- Anchors one cord loop on the skin of an inflated helium hull.
- Datum: the patch's centre on the skin.
- The skin curves with a radius of 350 mm across the hull and 900 mm along it. The nearest seams lie 126 mm to either side.
- The loop's feet cover 50 mm across the hull by 9 mm along it, centred on the datum. The loop is stitched, and no stitch may pierce the skin.
- Two fin cords pull on the loop with about 0.3 N each, outward and to both sides.
- Indoor use. It stays on the hull when that is folded for packing.
- 800 a year, four to a craft.

The stitches need a layer of their own, so the loop is sewn to this patch first and the patch is then sealed on the skin.

It is a disc of 0.15 mm cloth, cut flat by laser. A disc has no corner where peeling could start. The loop's corners lie 25.4 mm from the centre, so a diameter of 56 mm leaves 2.6 mm of cloth outside them. The two cords' 0.6 N spreads over 2,460 mm².

The disc is curved to 350 mm across the hull and left straight along it. There the skin falls away by only 28² / (2 × 900) = 0.4 mm at the edge, which the cloth takes up when it is pressed down.

The model, in OpenSCAD:

```openscad
// Tie patch.

$fn = 96;

NOSE_X = 985;
HULL_ARCS = [[200, 30], [680, 79], [1950, 111], [900, 149]];  // tangent arcs from the nose: radius, angle of the normal at the arc's end
TIE_X = -600;
TIE_PATCH_D = 56;
PATCH = 0.15;

function polar(radius, angle) = radius * [cos(angle), sin(angle)];

// Centre of arc i of the meridian; x along the axis, y outward.
function arc_centre(i) =
    i == 0 ? [NOSE_X - HULL_ARCS[0][0], 0]
           : arc_centre(i - 1) + polar(HULL_ARCS[i - 1][0] - HULL_ARCS[i][0], HULL_ARCS[i - 1][1]);

// Index of the arc that holds station x.
function arc_at(x, i = 0) =
    i == len(HULL_ARCS) - 1 || x >= arc_centre(i)[0] + polar(HULL_ARCS[i][0], HULL_ARCS[i][1])[0]
        ? i : arc_at(x, i + 1);

// Angle from the axis of the normal at station x.
function normal_at(x) =
    let (i = arc_at(x))
    acos(min((x - arc_centre(i)[0]) / HULL_ARCS[i][0], 1));

// Radius of the skin's curve across the meridian.
function hoop_radius(x) =
    let (i = arc_at(x))
    HULL_ARCS[i][0] + arc_centre(i)[1] / sin(normal_at(x));

radius = hoop_radius(TIE_X);

// Strip of the curved sheet, a little wider than the patch.
module sheet_profile() {
    intersection() {
        translate([0, -radius])
            difference() {
                circle(radius + PATCH, $fn = 1440);
                circle(radius, $fn = 1440);
            }
        square(TIE_PATCH_D + 2, center = true);
    }
}

intersection() {
    rotate([90, 0, 90])
        linear_extrude(2 * TIE_PATCH_D, center = true)
            sheet_profile();
    cylinder(d = TIE_PATCH_D, h = TIE_PATCH_D, center = true);
}
```
